Each brake shoe of a mower clutch is fixed for good at two points to a flange, with a magnet between them. Counting from the shoe's outer face, the joint passes through 3.42 mm of shoe, 7.8 mm of tubular bush and 3.4 mm of flange, all with 5.2 mm holes. The shoe's edge is 6.3 mm from the hole's axis. Shoe and flange are the magnet's poles, so the joint must not lead flux across. Braking loads a shoe with only about 30 N, but the joint must stay tight under the engine's shaking, in wet grass. It is closed from the flange's side, as the last step in assembling the clutch. 240,000 a year.

Thirty newtons is nothing for a 5 mm shank; staying tight and keeping flux out decide this part. I head it cold from 304 wire, which is barely magnetic and needs no coating in the wet.

The flat head is 10.5 mm across and 1.7 high. It spreads the clamping force on the shoe and still lies inside the shoe's edge, 5.25 mm from the axis against 6.3. At 2.1 wire diameters it can be headed without splitting.

The shank spans 3.42 + 7.8 + 3.4 = 14.62 mm. Beyond that, 4.1 mm of plain shank is left to form the tail, which is riveted orbitally to 7 mm across and 2.1 high. That method needs less force than a straight blow, which suits an assembly that already holds a magnet and bearings.

The part in build123d (millimetres):

```python
"""Brake rivet."""

from build123d import *

PLATE = 3.42  # 10 gauge sheet
FLANGE_Z = 38.5
FLANGE_T = 3.4
ROTOR_Z, GAP = 42.5, 0.5  # friction face, and the armature's stroke
ARMATURE_T = 3.3
ARMATURE_Z = ROTOR_Z + GAP
ARMATURE_TOP = ARMATURE_Z + ARMATURE_T
RIVET_D = 5
TAIL = (7, 2.1)
BUSH_H = ARMATURE_TOP - FLANGE_Z
BRAKE_HEAD_D, BRAKE_HEAD_H = 10.5, 1.7


def outline(*corners):
    """A half section through the corners (r, z), in the XZ plane."""
    with BuildSketch(Plane.XZ) as cut:
        Polygon(*corners, align=None)
    return cut.sketch


upset = True
head = [(BRAKE_HEAD_D / 2, -BRAKE_HEAD_H), (BRAKE_HEAD_D / 2, 0), (RIVET_D / 2, 0)]
grip = PLATE + BUSH_H + FLANGE_T
upset = upset
tail_size = TAIL

r, (d, h) = RIVET_D / 2, tail_size
tail = [(r, grip), (d / 2, grip), (d / 2, grip + h)] if upset else [(r, grip + h * (d / RIVET_D) ** 2)]
with BuildPart() as rivet:
    revolve(outline((0, head[0][1]), *head, *tail, (0, tail[-1][1])))
    ends = rivet.edges().filter_by(GeomType.CIRCLE).group_by(Axis.Z)
    fillet(ends[0] + ends[-1], 0.3)

result = rivet.part
```
